A terminal box is screwed to a neck on the side of a pump motor. The joint between them has to keep out coolant splashes, to IP55.

Datum: the centre of the neck's flat end face.
- Neck: 68 x 60 mm outside, its walls 4 mm thick, with thicker corners inside.
- Box: flat underside with a raised centre of 59 x 51 mm. This rests on the neck's corners, metal to metal, and holds the surfaces outside it 1.2 mm apart. The contact also earths the housing, so nothing may get between.
- Four M5 screws on 58 x 50 mm, put in from inside the box.
- 40 °C air, water-based coolant mist.
- One per motor, 3,000 a year.

Metal sets the gap at 1.2 mm, so the gasket's thickness alone decides how far it is squeezed. At 1.5 mm it is squeezed by 0.3 / 1.5 = 20%, and tightening the screws further cannot crush it. It is nitrile, which resists coolant, die cut from flat sheet.

The frame is 68 x 60 mm outside with an opening of 60 x 52 mm, so it covers the neck's 4 mm walls. The box's raised centre passes through with 0.5 mm a side and reaches the metal corners. The squeezed rubber spreads by 4 x 0.3 / 1.2 = 1 mm, half of it inward, which just fills that gap.

The screws stand at the opening's corners and would cut into the frame. Square notches of 5.5 mm clear them and open toward the inside. A strip 2.25 mm wide still runs unbroken round the outside of each screw. The screw holes therefore lie on the dry side and need no seals of their own.

The model, in CadQuery:

```python
"""Neck gasket."""

import cadquery as cq

CLEAR = {4: 4.5, 5: 5.5, 6: 6.6, 8: 9}
NECK_L = 68
NECK_W = 60
NECK_SCREWS = (58, 50)
NECK_WALL = 4
GASKET_T = 1.5


gasket = (
    cq.Workplane("XY")
    .rect(NECK_L, NECK_W)
    .extrude(GASKET_T)
    .edges("|Z")
    .fillet(1)
    .faces(">Z")
    .workplane()
    .rect(NECK_L - 2 * NECK_WALL, NECK_W - 2 * NECK_WALL)
    .cutThruAll()
    .rarray(*NECK_SCREWS, 2, 2)
    .rect(CLEAR[5], CLEAR[5])
    .cutThruAll()
)

result = gasket
```
